- A technician slides a 17 kg battery, 204 mm wide and 300 mm long, over a steel floor plate into a mobile robot. This part guides one of its sides.
- The same piece must serve left and right.
- Datum: floor's top, robot centre line, and the back of the battery's retaining bar, from which lengths run rearward.
- Floor screws: M5, reaching 10 mm above the floor, 110 mm from the centre line, at 40 and 240 mm.
- Retaining bar: lies against the part's front end. One M5 screw, reaching 10 mm into it, sits 111 mm from the centre line and 22 mm up.
- Room: from the battery's side to a wall 120 mm from the centre line.
- Side load: 17 kg at 2.6 m/s², about 45 N.
- Indoors, dry; 300 a year.

With only 45 N from the side, the screws and the width available decide the section. Flat bar of 6061, 15 × 30 mm, is sawn to 280 mm. It leaves the battery 0.5 mm of play on each side and clears the wall by 2.5 mm.

The battery arrives by hand and a little askew, so the guiding face falls back 2.5 mm over the last 15 mm. That lead-in is milled at both ends. Both ends also have the bar's M5 thread, so half a turn makes a right rail into a left one.

The end thread sits 1 mm off the middle. That suits the end face, which the lead-in narrows to 12.5 mm, and leaves at least 3.5 mm of metal beside the thread. All four threads are blind, 12 mm deep, and made in a jig.

The part in build123d (millimetres):

```python
"""Battery rail."""

import math
from dataclasses import dataclass
from functools import cache
from build123d import *

RUN_GAP = 0.5
FLOOR_Z = 30
FLOOR_T = 6
FLOOR_TOP = FLOOR_Z + FLOOR_T
GUIDE_RAIL_SIZE, GUIDE_RAIL_LEAD, GUIDE_RAIL_PITCH = (15, 280, 30), (2.5, 15), 200
BAR_SCREW_X = 111
BAR_SCREW_Z = 58
BAR_PAD = (190, 22, 6)
BAR_SQUEEZE = 2


@dataclass(frozen=True)
class Unit:
    """A bought electrical unit, here the battery: its place in the robot, size and mass"""

    name: str
    sold_as: str
    at: tuple
    size: tuple
    grams: int
    sockets: int
    finish: str = "dark grey paint"
    rows: int = 1

    screws = property(lambda u: [(x, end * (u.size[1] + LUG_L) / 2) for x in ((-u.size[0] / 3, u.size[0] / 3) if u.size[0] > 120 else (0,)) for end in (-1, 1)])

    def socket(self, k):
        row, place = divmod(k, count := self.sockets // self.rows)
        return self.at[0] + ROW_STEP * (row - (self.rows - 1) / 2), self.at[1] + SOCKET_STEP * (place - (count - 1) / 2), self.at[2] + self.size[2] + SOCKET_H


SOCKET_STEP = 12
ROW_STEP = 20
SOCKET_H = 4
LUG_L = 14
BATTERY = Unit("Battery", "LiFePO4 battery pack 48 V 35 Ah with BMS protection, thermistor, front handle and front terminals", (0, -215, FLOOR_TOP), (204, 300, 130), 17000, 0, "blue paint")
PITCH = {2: 0.4, 2.5: 0.45, 3: 0.5, 4: 0.7, 5: 0.8, 6: 1, 8: 1.25, 10: 1, 16: 1.5, 20: 1.5}  # fine from 10 up, for sockets
UP = (0, 0, 1)


@dataclass(frozen=True)
class Drilling:
    """A hole from a face: plain, tapped (d is the thread), reamed, counterbored (diameter, depth) or countersunk (diameter)."""

    at: tuple
    along: tuple
    d: float
    depth: float
    tap: bool = False
    ream: bool = False
    blind: bool = False
    counterbore: tuple = ()
    sink: float = 0

    core_d = property(lambda h: h.d - PITCH[h.d])
    core_depth = property(lambda h: h.depth + 2 * PITCH[h.d])


def drill(holes):
    """Cuts these holes in the part that is being built."""
    tools = []
    for h in holes:
        line = [(0, -0.01), (h.d / 2, -0.01)]
        if h.counterbore:
            line = [(0, -0.01), (h.counterbore[0] / 2, -0.01), (h.counterbore[0] / 2, h.counterbore[1]), (h.d / 2, h.counterbore[1])]
        if h.sink:
            line = [(0, -0.01), (h.sink / 2 + 0.01, -0.01), (h.d / 2, (h.sink - h.d) / 2)]
        depth = h.depth if h.blind else h.depth + 0.01
        line += [(h.d / 2, depth), (h.core_d / 2, depth), (h.core_d / 2, h.core_depth), (0, h.core_depth)] if h.tap and h.blind else [(h.d / 2, depth), (0, depth)]
        tools.append(Plane(h.at, z_dir=h.along) * turned(line))
    add(tools, mode=Mode.SUBTRACT)


def chamfered(points):
    """A profile of (r, z) or (r, z, chamfer), with the chamfers worked in."""
    out = []
    for before, here, after in zip(points[-1:] + points[:-1], points, points[1:] + points[:1]):
        if len(here) == 2:
            out.append(here)
        else:
            out += [tuple(u + (v - u) * here[2] / math.dist(here[:2], other[:2]) for u, v in zip(here[:2], other[:2])) for other in (before, after)]
    return out


def half_section(points):
    """The sketch of a turned piece, from (r, z) or (r, z, chamfer)."""
    with BuildSketch(Plane.XZ, mode=Mode.PRIVATE) as sketch:
        with BuildLine():
            Polyline(*chamfered(points), close=True)
        make_face()
    return sketch.sketch


def turned(points):
    return Solid.revolve(half_section(points).face(), 360, Axis.Z)


BAR_Y = BATTERY.at[1] - BATTERY.size[1] / 2 - BAR_PAD[2] + BAR_SQUEEZE
GUIDE_RAILS = [(side * (BATTERY.size[0] / 2 + RUN_GAP + GUIDE_RAIL_SIZE[0] / 2), BAR_Y + GUIDE_RAIL_SIZE[1] / 2) for side in (1, -1)]
GUIDE_RAIL_HOLES = ([Drilling((0, end * GUIDE_RAIL_PITCH / 2, 0), UP, 5, 12, tap=True, blind=True) for end in (-1, 1)]
                    + [Drilling((BAR_SCREW_X - GUIDE_RAILS[0][0], end * GUIDE_RAIL_SIZE[1] / 2, BAR_SCREW_Z - FLOOR_TOP), (0, -end, 0), 5, 12, tap=True, blind=True) for end in (-1, 1)])


@cache
def make_battery_rail():
    """Both ends have the lead-in and the bar's thread, so that it serves either side.

    Drawn about the middle of its underside: z = 0 is the floor's top, x = 0 lies 110 mm from the robot's centre line, which is toward -x,
    and y = 0 lies 140 mm behind the retaining bar, with y running rearward.
    """
    (w, length, h), (lead, ramp) = GUIDE_RAIL_SIZE, GUIDE_RAIL_LEAD
    half = [(w / 2, length / 2), (lead - w / 2, length / 2), (-w / 2, length / 2 - ramp)]
    with BuildPart() as rail:
        with BuildSketch():
            Polygon(*half, *[(x, -y) for x, y in half[::-1]], align=None)
        extrude(amount=h)
        drill(GUIDE_RAIL_HOLES)
    return rail.part


result = make_battery_rail()
```
